- Pillar that holds two parallel faces 44 mm apart in a drone. Twenty clamp the frame's wall flanges to its plates, and three carry an instrument dome.
- An M4 screw enters each end on the axis and reaches 7.5 to 8.5 mm into the pillar.
- The flange it stands on is 16 mm wide, with the screw 6 mm from its free edge and 9 mm from the wall.
- Load: clamping by the screws, about 2 kN.
- Outdoors, with constant vibration.
- 2,300 a year.

At 2,300 a year this must be a quick part: 8 mm bright 6061 bar, faced to 44 mm and tapped M4 at both ends.

The flange would allow 12 mm across. 8 mm leaves 2 mm of metal round the thread and 2 mm to the flange's edge. Clamped with 2 kN, the end face sees 74 MPa on the 27 mm² that bear round a 4.5 mm clearance hole.

The threads are 11 mm deep, since the longest screw reaches 8.5 mm and must not bottom before it clamps. The tap drill goes 2.1 mm deeper. Both ends are alike, so the pillar can't be fitted the wrong way round. A 0.3 mm chamfer takes the burr off the seating faces.

The model, in CadQuery:

```python
"""Standoff."""

import cadquery as cq

PITCH = {2: 0.4, 3: 0.5, 4: 0.7, 5: 0.8, 6: 1}  # ISO metric coarse
EDGE_BREAK = 0.3
FRAME_H = 46  # clear between the plates
WALL_T = 1
STANDOFF_D = 8
STANDOFF_L = FRAME_H - 2 * WALL_T
STANDOFF_THREAD = 11


def tapped(body, face, d, depth):
    """A blind thread, with its tap drill three pitches deeper."""
    return (
        body.faces(face)
        .workplane()
        .hole(d, depth)
        .faces(face)
        .workplane()
        .hole(d - PITCH[d], depth + 3 * PITCH[d])
    )


standoff = (
    cq.Workplane("XY")
    .circle(STANDOFF_D / 2)
    .extrude(STANDOFF_L)
    .edges("%CIRCLE")
    .chamfer(EDGE_BREAK)
)
for end in (">Z", "<Z"):
    standoff = tapped(standoff, end, 4, STANDOFF_THREAD)

result = standoff
```
